Three of these idler gears sit between sun and ring of a robot joint's gearbox, so we need 4,500 a year.

Centres are 10 mm from the joint's axis. The sun has 12 teeth, profile shift 0.6, tips 6.0 and roots 4.28 mm. The ring has 84 teeth, shift 1.677, tips 34.1 and roots 35.8 mm. Both are module 0.4, 20°. The gear runs on a K4x7x7 needle cage round a hardened 4 mm pin, with no ring of its own. Washers 8 mm across guide it endwise, 7.1 mm apart. The carrier leaves a 17 mm round pocket.

At peak each mesh carries 367 N and the needles 733 N; rated load is a third of that. It turns at up to 750 rpm on its pin, in grease, at -20 to 80 °C. The joint's backlash must stay within 15 arcmin.

Tooth count follows from the mates: (84 - 12) / 2 = 36. A shift of 0.538 makes both meshes fit the 10 mm centres.

The tips are 15.55 mm across. That leaves about 0.13 mm to the ring's roots and 0.08 mm to the sun's, so the teeth are as tall as the room allows. Each is 0.01 mm thin for running play, which costs little backlash.

Needles roll directly in the bore, so it has to be as hard as the teeth. That settles the steel: 16MnCr5, turned, hobbed and case-hardened. The bore is then ground to 7.005 mm, the middle of the fit that the cage wants, and the end faces are ground for the washers.

The face is 7 mm wide, the cage's own width, with 0.1 mm of end play. Chamfers of 0.15 mm at the bore leave nearly all of its length for the needles.

The model, in CadQuery:

```python
"""Planet."""

from math import acos, atan, cos, degrees, pi, radians, sin, sqrt, tan
import cadquery as cq

MOUTH = 0.2  # chamfer on the tooth tips, at both end faces
MODULE, PRESSURE_ANGLE = 0.4, 20
PLANET_TEETH = 36
PLANET_SHIFT = 0.538
PLANET_TIP_D = 15.55
BACKLASH = 0.01  # off each tooth of sun and planets
PLANET_EDGE = 0.15
RACEWAY_D = 7.005  # the middle of 7 H6, for a K4x7x7 on a pin within h5
NEEDLE_CAGE = (4, 7, 7)  # K4x7x7
PLANET_FACE = NEEDLE_CAGE[2]


def polar(radius, angle):
    return radius * cos(radians(angle)), radius * sin(radians(angle))


def root_diameter(teeth, shift):
    return MODULE * (teeth + 2 * shift - 2.5)


def gear_outline(teeth, shift, inner_d, outer_d, thinning, start=0):
    """Involute teeth between two diameters, the first at the angle start."""
    alpha, pitch_r = radians(PRESSURE_ANGLE), MODULE * teeth / 2
    base_r, inner, outer = pitch_r * cos(alpha), inner_d / 2, outer_d / 2
    at_base = (MODULE * (pi / 2 + 2 * shift * tan(alpha)) - thinning) / (2 * pitch_r) + tan(alpha) - alpha
    first, last = (tan(acos(base_r / r)) for r in (inner, outer))
    rolls = [first + (last - first) * k / 4 for k in range(5)]
    flank = [(base_r * sqrt(1 + t * t), degrees(at_base - t + atan(t))) for t in rolls]
    foot = flank[0][1]
    outline = cq.Workplane("XY").moveTo(*polar(inner, start - foot))
    for k in range(teeth):
        middle = start + k * 360 / teeth
        rising = [polar(r, middle - a) for r, a in flank]
        falling = [polar(r, middle + a) for r, a in reversed(flank)]
        outline = (
            outline.spline(rising[1:], includeCurrent=True)
            .threePointArc(polar(outer, middle), falling[0])
            .spline(falling[1:], includeCurrent=True)
            .threePointArc(polar(inner, middle + 180 / teeth), polar(inner, middle + 360 / teeth - foot))
        )
    return outline.close()


teeth = gear_outline(
    PLANET_TEETH, PLANET_SHIFT, root_diameter(PLANET_TEETH, PLANET_SHIFT), PLANET_TIP_D + 0.1, BACKLASH
).extrude(PLANET_FACE)

result = (
    cq.Workplane("XY")
    .circle(PLANET_TIP_D / 2)
    .circle(RACEWAY_D / 2)
    .extrude(PLANET_FACE)
    .edges(cq.selectors.RadiusNthSelector(0))
    .chamfer(PLANET_EDGE)
    .edges(cq.selectors.RadiusNthSelector(-1))
    .chamfer(MOUTH)
    .intersect(teeth)
)
```
